Design the upper frame plate of a hand shear. From the heel end at bench level (x, z), it carries a blade pivot at (95, 160) with a 17 mm shank and a lever pivot at (327, 249) with a 13 mm one. An 18 mm post shank sits at (270, 234), and the end of a 7 mm spring wire is anchored at (288, 221). A rod die with M24 x 1.5 thread goes at (184, 158) and a blade pad with M20 x 1.5 at (280, 150). A 15 mm spacer is welded to its front from x 0 to 116, its underside rising from z 76 to 94 and its top at 106. Plate passes below at z 106 to 113 from x 116 onward. A link, 30 wide with 87 mm centres and bowed 13 mm away from the heel, runs in this plate's plane, its low pin 278 mm from the blade pivot. Its top pin circles the lever pivot at 47 mm radius, from 53° above horizontal to 47° below, and must be stopped at both ends. Cutting lifts the plate with 28 kN at up to x 260.

The heel column decides the thickness. It is 116 mm wide, and in 25 mm S355 the load gives 28,000 × 202/(25 × 116²/6) = 101 MPa in bending plus 10 in tension. The cut also lies in front of the plate, which adds sideways bending. A 20 mm radius in the throat eases the peak, which still has to be tested.

The outline is laser cut, and all pivot holes are bored in one set-up so that blade and lever stay aligned. From x 116 the underside runs at z 138 to 128, well above the work.

A track 35 mm wide, cut right through and open along the nose, leaves room for the link and its bolt. The link has 2.5 mm on the side toward the lever pivot, closing to 0.8 mm at the upper stop, and nothing beside it on the other. Each end of the track has the link's own outline, so the link beds on a surface when it stops. A horn up to z 303 backs the upper stop.

The wire's hole is countersunk to 20 mm for its bend. The lower front edge has an 8 mm weld bevel for the spacer.

CAD program (CadQuery, mm):

```python
"""Arm, seen from the front: x from the heel end, y up from the bench (the brief's z), z forward from the plate's rear face."""

from math import acos, asin, atan2, cos, degrees, radians, sin, tan
import cadquery as cq


def polar(length, angle):
    return cq.Vector(length * cos(radians(angle)), length * sin(radians(angle)))


def bearing(v):
    return degrees(atan2(v.y, v.x))


def turned(v, angle):
    return polar(v.Length, bearing(v) + angle)


FOOT_T = 6
BEAM_H = 100
PLATE_CHAMFER = 1.5
TABLE = FOOT_T + BEAM_H
THROAT, THROAT_TOP, THROAT_R = 116, 138, 20  # its top lies behind the blade
BRIDGE_H = 30
BRIDGE_TIP = 12
ARM_VEE = 8
ARM_TOP, ARM_UNDER, ARM_HEEL, ARM_SLOPE = 262, 128, 170, 40
ARM_T, REAR_CHAMFER = 25, 4
ARM_END, ARM_LIP, ARM_CORNER, ARM_BLEND = 340, 353, 34, 5
HORN_FOOT, HORN_END, HORN_TOP, HORN_W = 304, 347, 303, 25  # behind the lever
TRACK_GAP, TRACK_SHORT = 2.5, 5  # the rear link's head runs in a track in the arm's nose, and at each end beds in a seat of its own shape
ROD_AT = cq.Vector(87.5, -16)
EYE_AT = cq.Vector(278, -3)
DIE_M = 24
PAD_AT, PAD_M = cq.Vector(280, 150), 20  # takes the side thrust of the cut
BLADE_PIVOT, LEVER_PIVOT = cq.Vector(95, 160), cq.Vector(327, 249)
CRANK = 47
CRANK_ANGLE = 53
SWING = 100
LINK_L = 87
LINK_W = 30
LINK_BOW = 13
BLADE_SEAT, LEVER_SEAT = 17, 13  # reamed in the arm, for fitted shanks as in DIN 609
POST_AT = cq.Vector(270, 234)
COIL_R = 18.5
WIRE_HOLE = 7.5
TANG_R = 12
TANG_SINK = 20
POST_BORE = 18


def link_pins(pull):
    top = LEVER_PIVOT + polar(CRANK, CRANK_ANGLE - pull)
    reach, eye = top - BLADE_PIVOT, EYE_AT.Length
    return top, BLADE_PIVOT + polar(eye, bearing(reach) - degrees(acos((reach.Length**2 + eye**2 - LINK_L**2) / (2 * reach.Length * eye))))


RAMP = cq.Vector(0, TABLE - BRIDGE_H), cq.Vector(THROAT, TABLE - BRIDGE_TIP)
TOP_PIN, LOW_PIN = link_pins(0)
BLADE_LEAN = bearing(LOW_PIN - BLADE_PIVOT) - bearing(EYE_AT)
DIE_AT = BLADE_PIVOT + turned(ROD_AT, BLADE_LEAN)
LEG_ANGLE = bearing(TOP_PIN - POST_AT) - degrees(asin(COIL_R / (TOP_PIN - POST_AT).Length))
TANG_AT = POST_AT + turned(cq.Vector(TANG_R, -COIL_R), LEG_ANGLE)


def corners(plate, *points):
    """The upright edges of the plate at these points."""
    return plate.newObject(
        [plate.edges(cq.selectors.NearestToPointSelector((x, y, ARM_T / 2))).val() for x, y in points]
    )


def arc_slot(centre, radius, start, end, width):
    """A round-ended slot along an arc, counterclockwise from start to end."""
    middle, r = (start + end) / 2, width / 2
    outer, inner = radius + r, radius - r
    first = centre + polar(outer, start)
    return (
        cq.Workplane("XY")
        .moveTo(first.x, first.y)
        .threePointArc(centre + polar(outer, middle), centre + polar(outer, end))
        .threePointArc(centre + polar(radius, end) + polar(r, end + 90), centre + polar(inner, end))
        .threePointArc(centre + polar(inner, middle), centre + polar(inner, start))
        .threePointArc(centre + polar(radius, start) + polar(r, start - 90), first)
        .close()
        .extrude(ARM_T)
    )


def weld_vee(thickness, size):
    """What is cut from the front edge of the underside."""
    along = (RAMP[1] - RAMP[0]).normalized()
    start = RAMP[0] + cq.Vector(0, 0, thickness) - along * size
    return (
        cq.Workplane(cq.Plane(origin=start, xDir=(0, 0, 1), normal=along))
        .polygon(4, 2 * size)
        .extrude(THROAT + 2 * size)
    )


def arm_plate():
    """Without the track, whose edges are left square."""
    shoulder = ((ARM_TOP - ARM_HEEL) / tan(radians(ARM_SLOPE)), ARM_TOP)
    horn = (HORN_END, TOP_PIN.y), (HORN_END, HORN_TOP), (HORN_END - HORN_W, HORN_TOP), (HORN_FOOT, ARM_TOP)
    nose = (ARM_END, ARM_UNDER), (ARM_LIP, link_pins(SWING)[0].y), (LEVER_PIVOT.x + CRANK, LEVER_PIVOT.y)
    plate = (
        cq.Workplane("XY")
        .polyline([*RAMP, (THROAT, THROAT_TOP), *nose, *horn, shoulder, (0, ARM_HEEL)])
        .close()
        .extrude(ARM_T)
    )
    plate = corners(plate, (THROAT, THROAT_TOP)).fillet(THROAT_R)
    plate = corners(plate, nose[0]).fillet(ARM_CORNER)
    plate = corners(plate, *horn[1:], shoulder, (0, ARM_HEEL)).fillet(ARM_BLEND)
    return plate.faces(">Z").edges().chamfer(PLATE_CHAMFER).faces("<Z").edges().chamfer(REAR_CHAMFER)


def link_slot():
    radius = ((LINK_L / 2) ** 2 + LINK_BOW**2) / (2 * LINK_BOW)
    half = degrees(asin(LINK_L / 2 / radius))
    return arc_slot(cq.Vector(LINK_L / 2, LINK_BOW - radius), radius, 90 - half, 90 + half, LINK_W)


def track_slot():
    inset = degrees(TRACK_SHORT / CRANK)
    track = arc_slot(
        LEVER_PIVOT, CRANK, CRANK_ANGLE + inset - SWING, CRANK_ANGLE - inset, LINK_W + 2 * TRACK_GAP
    )
    for top, low in map(link_pins, (0, SWING)):
        track = track.union(link_slot().rotate((0, 0, 0), (0, 0, 1), bearing(low - top)).translate(top))
    return track


arm = arm_plate().cut(track_slot()).cut(weld_vee(ARM_T, ARM_VEE))
arm = arm.faces(">Z").workplane(origin=(0, 0, ARM_T))
for place, d in (
    (BLADE_PIVOT, BLADE_SEAT),
    (LEVER_PIVOT, LEVER_SEAT),
    (POST_AT, POST_BORE),
    (DIE_AT, DIE_M),
    (PAD_AT, PAD_M),
):
    arm = arm.pushPoints([place]).hole(d)
arm = arm.pushPoints([TANG_AT]).cskHole(WIRE_HOLE, TANG_SINK, 90)

result = arm
```
